A rotor core is to be stacked from 0.5 mm sheets, 90 mm long in all. Please design the sheet.

It is pressed on a steel shaft, whose seat is knurled and measures 25.05 mm over the knurl, and turns at up to 4,700 rpm. Round it sit eight magnets in each of three rows, glued on. Each row is turned 5 degrees from the one before. A magnet is 14.2 mm wide and 29.8 mm long, with a flat underside; it is 3.7 mm thick in the middle and weighs 9.4 g. A band wound over the magnets has an inner diameter of 45.4 mm, and they must touch it. Magnets must be placed evenly by hand without a gauge, and must not creep sideways while the glue cures.

Each pole sends about 1 mWb through the core, half to each neighbour. Peak torque is 15 Nm. With 180 sheets a motor and 12,000 motors, the yearly need is 2.16 million.

The magnets have flat undersides, so the sheet is an octagon with one flat for each. The flats lie 19 mm from the axis: 19 + 3.7 = 22.7 mm, the inner radius of the band.

At each corner a pip, 1 mm wide and 0.6 mm high, separates two magnets. It leaves a flat 14.7 mm wide for the 14.2 mm magnet, so each one finds its place within about a quarter of a millimetre. The pips stay low, so little flux passes from magnet to magnet through them.

The bore is 25 mm, for a press fit on the shaft. The ring between bore and flat is 6.5 mm at its thinnest. Half a pole's flux gives 0.5 mWb / (6.5 x 90 mm²) = 0.85 T, well below saturation.

The quantity pays for a progressive die. M400-50A strip with bonding varnish lets the sheets be baked into three short stacks, one for each row of magnets, which are pressed on 5 degrees apart.

The model, in CadQuery:

```python
"""Rotor lamination."""

from math import cos, radians, tan
import cadquery as cq

CORE_SEAT_D = 25
SHEET = 0.5
POLES = 8
CORE_FLAT, PIP_W, PIP_H = 19, 1, 0.6


def lean(depth, angle):
    """How far a slanting line moves aside over that depth: here, a flat over half a pip's width."""
    return depth * tan(radians(angle))


half = 180 / POLES
foot = CORE_FLAT / cos(radians(half)) - lean(PIP_W / 2, half)

# The rotor sheet: a flat for each magnet, with a pip between each two.
sheet = (
    cq.Workplane("XY")
    .polygon(POLES, 2 * CORE_FLAT / cos(radians(half)))
    .extrude(SHEET)
)
pips = (
    cq.Workplane("XY")
    .polarArray(foot, 0, 360, POLES)
    .rect(2 * PIP_H, PIP_W)
    .extrude(SHEET)
)

result = (
    sheet.union(pips)
    .faces(">Z")
    .workplane(origin=(0, 0, SHEET))
    .hole(CORE_SEAT_D)
    .rotate((0, 0, 0), (0, 0, 1), half)
)
```
